A screw jack offsets one arm of a manipulator against the other. This part turns the jack's push into torque on a gear wheel.

- Datum: a 25 mm axle, on which the part swings through a bought bush, 25 × 28 × 20 mm.
- Along the axle, the gear wheel and a thrust washer leave 20.4 mm. Farther back from that face, the wheel's toothed rim is 193 mm across.
- The wheel is driven by one 16 mm pin, 48 mm from the axle.
- The jack's nut is 141 mm from the axle, on the same line and beyond the pin, centred in the same plane. It is 44 mm wide and pivots on two 16 mm shoulder screws, one at each side.
- A 20 mm screw runs through the nut. Its free end comes to within 38° of the line to the axle.
- Torque 1,100 N·m; the jack can push 16 kN if something jams.
- Dry indoor air; 60 a year.

A jam sets the strength. With 16 kN square to the lever, the most stressed part of the arm, 58 mm from the nut, is 28 × 20 mm: 16 kN × 58 mm / 2,610 mm³ = 355 MPa. That is beyond 6061 aluminium's 276 MPa yield, so the lever is 42CrMo4, milled from one block.

The arm is 20 mm thick to fit between wheel and washer, and widens as the bending grows toward the drive pin. From the pin to the axle the bending falls to nothing, but the arm widens on, to a 52 mm round boss bored for the bush. The 16.05 mm hole for the drive pin lies on its centre line.

At the other end a fork takes the nut. Its gap is 44.4 mm wide and 44 mm deep, 30 mm of it past the nut's centre, with a reamed 16 mm hole in each lug. The fork is 59.8 mm wide and reaches over the wheel's rim, so it stops 97.5 mm from the axle, 1 mm outside the rim's largest radius. With the screw leaning to 38°, the lower edge of the fork's root would foul it, so a groove 24 mm wide and 5 mm deep is milled there.

The model, in CadQuery:

```python
"""Y lever. Carries the jack's nut at its origin and turns on the shoulder axle; a pin takes its torque to the Y wheel."""

from math import acos, cos, sin
import cadquery as cq

NIP = 0.02  # off a bore that grips a bearing
DRIVE_PIN_R = 48
LEVER_BUSH = (28, 20)
Y_NUT_R = 141
JACK_W = 44
LUG_T = 8
FORK_DEPTH = 38
TRUNNION_D = 16
DRIVE_PIN_D = 16.05
SCREW_D = 20


def tapered(a, ra, b, rb, thickness):
    """A lever along y: two round ends and their tangents."""
    lean = acos((ra - rb) / (b - a))
    c, s = cos(lean), sin(lean)
    return (
        cq.Workplane("YZ")
        .moveTo(a + ra * c, -ra * s)
        .lineTo(b + rb * c, -rb * s)
        .threePointArc((b + rb, 0), (b + rb * c, rb * s))
        .lineTo(a + ra * c, ra * s)
        .threePointArc((a - ra, 0), (a + ra * c, -ra * s))
        .close()
        .extrude(thickness / 2, both=True)
    )


def jack_fork(r, length, depth=FORK_DEPTH, corner=6.5):
    """The fork that takes a jack's trunnions or nut: pins along x, base toward +y."""
    gap = cq.Workplane("XY").box(JACK_W + 0.4, 2 * depth, 2 * r).edges("|Z").fillet(corner)
    return (
        cq.Workplane("YZ")
        .moveTo(0, -r)
        .lineTo(length, -r)
        .lineTo(length, r)
        .lineTo(0, r)
        .threePointArc((-r, 0), (0, -r))
        .close()
        .extrude(JACK_W / 2 + LUG_T - 0.1, both=True)
        .cut(gap)
    )


# room for the screw where it leans closest to the arm
screw_room = (
    cq.Workplane("XY", origin=(0, 0, -14))
    .box(SCREW_D + 4, 2 * FORK_DEPTH, 5, centered=(True, True, False))
    .edges("|Z")
    .fillet(6.5)
)

p = (
    jack_fork(14, 43.5, 30)
    .cut(screw_room)
    .union(tapered(FORK_DEPTH + 14, 13, Y_NUT_R, 26, 20))
    .union(cq.Workplane("XY").box(20, 30, 28).translate((0, FORK_DEPTH + 20, 0)))
)

p = (
    p.copyWorkplane(cq.Workplane("YZ", origin=(10, Y_NUT_R, 0)))
    .cskHole(LEVER_BUSH[0] - NIP, LEVER_BUSH[0] + 1, 90)
)
p = (
    p.copyWorkplane(cq.Workplane("ZY", origin=(0.1 - LUG_T - JACK_W / 2, 0, 0)))
    .cskHole(TRUNNION_D, TRUNNION_D + 0.6, 90)
)
p = (
    p.copyWorkplane(cq.Workplane("YZ", origin=(10, Y_NUT_R - DRIVE_PIN_R, 0)))
    .cskHole(DRIVE_PIN_D, DRIVE_PIN_D + 0.6, 90)
)

result = p
```
